One of these stands outside each rotor of a 110 g toy quadcopter and keeps the blades off walls.

Datum: rotor axis, which lies 85 mm from both middle lines of the aircraft; heights from the shell seam; 0° points outward along the diagonal.

- Propeller: 125 mm across, from +25 to +34 mm.
- Stay within 200 mm of each middle line and below +57 mm.
- Pod wall: radius 15.4 mm. Two slots, from -3.2 to 0 mm, span 6.4 to 10.3 mm to each side of the 0° line; the 90° one starts at 5.6 mm.
- Behind them, channels 3.2 mm wide (4.0 on the 90° side) end 1.15 mm past the axis. Each has a catch on its outer side, 9.6 mm from the line, facing inward at 1.7 mm outboard of the axis.
- Drifting flat against a wall at 0.5 m/s, two guards share the blow.
- Fitted by hand, one way up only; freed by a firm pull.
- 200,000 a year.

It has to be light, springy and easy to replace, so I mould it in polypropylene as one piece: a curved rail on two struts.

The rail runs at 92.8 mm radius, 29 mm outside the blade tips, and spans 39 degrees to each side. Its ends rise to balls that meet a flat wall first, 179.5 mm from the aircraft's middle line; the blades reach 147.5 mm. The struts run out below the propeller and turn up at 81 mm radius, beyond the tips.

Each guard takes 7 mJ. At an estimated 23 mm per newton that is 0.8 N, and the rail beside its strut sees 0.8 x 23.5/1.1 = 17 MPa in bending, below yield at about 30. A harder knock will bend it.

The tongues are 3 mm thick and solid at the pod wall. Further in, a 1 mm slit frees a 1.2 mm prong with a 0.65 mm barb. The barb's 65 degree back lets a firm pull free it. One tongue is 0.8 mm wider, so the guard cannot go in upside down.

CAD program (build123d, mm):

```python
"""Guard."""

import math
from bisect import bisect
from build123d import *

POD_R = 15.4
LEAD_IN = 0.3
STRUT_W, STRUT_H, STRUT_Y, STRUT_ANGLE, STRUT_Z = 3, 3, 8, 24.2, -1.55
TONGUE_TIP = -1
CATCH_X = 1.6
BARB = 0.65
PRONG = 1.2
FORK_SLIT = 1
FORK_ROOT = 8
TONGUE_KEY = 0.8  # one tongue is so much wider, so that the guard does not go in upside down
KNEE_R, KNEE_BEND, RAIL_R, RAIL_T = 81.3, 5, 92.8, 1.7
RAIL = [(0, 27.4, 4.4), (12, 27.2, 4.3), (24, 27.8, 3.9), (30, 30.4, 3.3), (35, 35.3, 2.7), (37.6, 39, 2.1), (39.2, 40.2, 1.5)]
BALL_ANGLE, BALL_Z, BALL_D = 39.4, 40.2, 3.6


def polar(r, degrees):
    return r * math.cos(math.radians(degrees)), r * math.sin(math.radians(degrees))


def between(rows, at):
    """The row at `at`, on smooth curves through the rows that never overshoot them."""
    k = min(max(bisect([r[0] for r in rows], at) - 1, 0), len(rows) - 2)
    rate = lambda i, c: (rows[i + 1][c] - rows[i][c]) / (rows[i + 1][0] - rows[i][0])

    def slope(i, c):
        p, q = rate(max(i - 1, 0), c), rate(min(i, len(rows) - 2), c)
        return 2 * p * q / (p + q) if p * q > 0 else 0

    a, b = rows[k], rows[k + 1]
    h = b[0] - a[0]
    t = (at - a[0]) / h
    return [(1 + 2 * t) * (1 - t) ** 2 * a[c] + t * (1 - t) ** 2 * h * slope(k, c) + t * t * (3 - 2 * t) * b[c] + t * t * (t - 1) * h * slope(k + 1, c) for c in range(1, len(a))]


def inset(points, by):
    """A polyline moved to its left."""
    normals = [Vector(a[1] - b[1], b[0] - a[0]).normalized() for a, b in zip(points, points[1:])]
    mitres = [(m + n) / (1 + m.dot(n)) for m, n in zip(normals[:1] + normals, normals + normals[-1:])]
    return [(p[0] + by * m.X, p[1] + by * m.Y) for p, m in zip(points, mitres)]


def prism(plane, corners, half):
    """An outline drawn on the plane, `half` thick to each side."""
    with BuildPart() as body:
        with BuildSketch(plane):
            Polygon(*corners, align=None)
        extrude(amount=half, both=True)
    return body.part


def rail_row(angle):
    return between([(-r[0], *r[1:]) for r in RAIL[:0:-1]] + RAIL, angle)


def guard_rail():
    sections = []
    for k in range(-16, 17):
        angle = RAIL[-1][0] * k / 16
        z, depth = rail_row(angle)
        thick = min(RAIL_T, 0.5 * depth + 0.6)
        plane = Plane((*polar(RAIL_R, angle), z), x_dir=(*polar(1, angle), 0), z_dir=(*polar(1, angle - 90), 0))
        sections.append(Wire([Edge.make_ellipse(thick / 2, depth / 2, plane)]))
    return Solid.make_loft(sections)


def strut_line():
    """Root, knee and top of the strut on the +y side."""
    return Vector(POD_R - 2, STRUT_Y, STRUT_Z), Vector(*polar(KNEE_R, STRUT_ANGLE), STRUT_Z), Vector(*polar(RAIL_R - 0.9, STRUT_ANGLE), rail_row(STRUT_ANGLE)[0])


def guard_strut():
    """A cranked strut with bowed flanks, and the forked tongue that plugs into the pod."""
    root, knee, top = strut_line()
    way = (knee - root).normalized()
    top = knee + way * (top - knee).dot(way) + Vector(0, 0, top.Z - knee.Z)
    w, h, side = STRUT_W / 2 - 0.05, STRUT_H / 2 - 0.05, STRUT_Y + STRUT_W / 2
    middle = [(TONGUE_TIP, STRUT_Y), (root.X, root.Y), (root.X + 2 * way.X, root.Y + 2 * way.Y)]
    barb = [(CATCH_X, side), (CATCH_X - 0.3, side + BARB), (CATCH_X - 0.75, side + BARB), (TONGUE_TIP, side - 0.1)]  # its back stands at 65 degrees, so a firm pull frees it
    with BuildPart() as body:
        with BuildLine() as path:
            FilletPolyline(root + way, knee, top, radius=KNEE_BEND)
        with BuildSketch(Plane(root + way, x_dir=way.cross(Vector(0, 0, 1)), z_dir=way)):
            with BuildLine():
                for s in (1, -1):
                    ThreePointArc((s * (w - 0.25), -s * h), (s * w, 0), (s * (w - 0.25), s * h))
                    Line((s * (w - 0.25), s * h), (-s * (w - 0.25), s * h))
            make_face()
        sweep(path=path.wire())
        with BuildSketch(Plane.XY.offset(STRUT_Z)):
            Polygon(*inset(middle, -STRUT_W / 2), *inset(middle, STRUT_W / 2)[:0:-1], *barb, align=None)
            with Locations((TONGUE_TIP, side - PRONG - FORK_SLIT / 2)):
                SlotOverall(2 * (FORK_ROOT - TONGUE_TIP), FORK_SLIT, mode=Mode.SUBTRACT)
        extrude(amount=STRUT_H / 2, both=True)
    return body.part


strut, flank, root = guard_strut(), STRUT_Y - STRUT_W / 2, strut_line()[0].X
key = [(TONGUE_TIP, flank + 0.3), (TONGUE_TIP, flank - TONGUE_KEY + LEAD_IN), (TONGUE_TIP + 1, flank - TONGUE_KEY), (root, flank - TONGUE_KEY), (root, flank + 0.3)]
with BuildPart() as guard:
    add(guard_rail())
    add([strut, strut.mirror(Plane.XZ)])
    add(prism(Plane.XY.offset(STRUT_Z), key, STRUT_H / 2))
    with Locations(*[(*polar(RAIL_R + 0.3, s * BALL_ANGLE), BALL_Z) for s in (1, -1)]):
        Sphere(BALL_D / 2)

result = guard.part
```
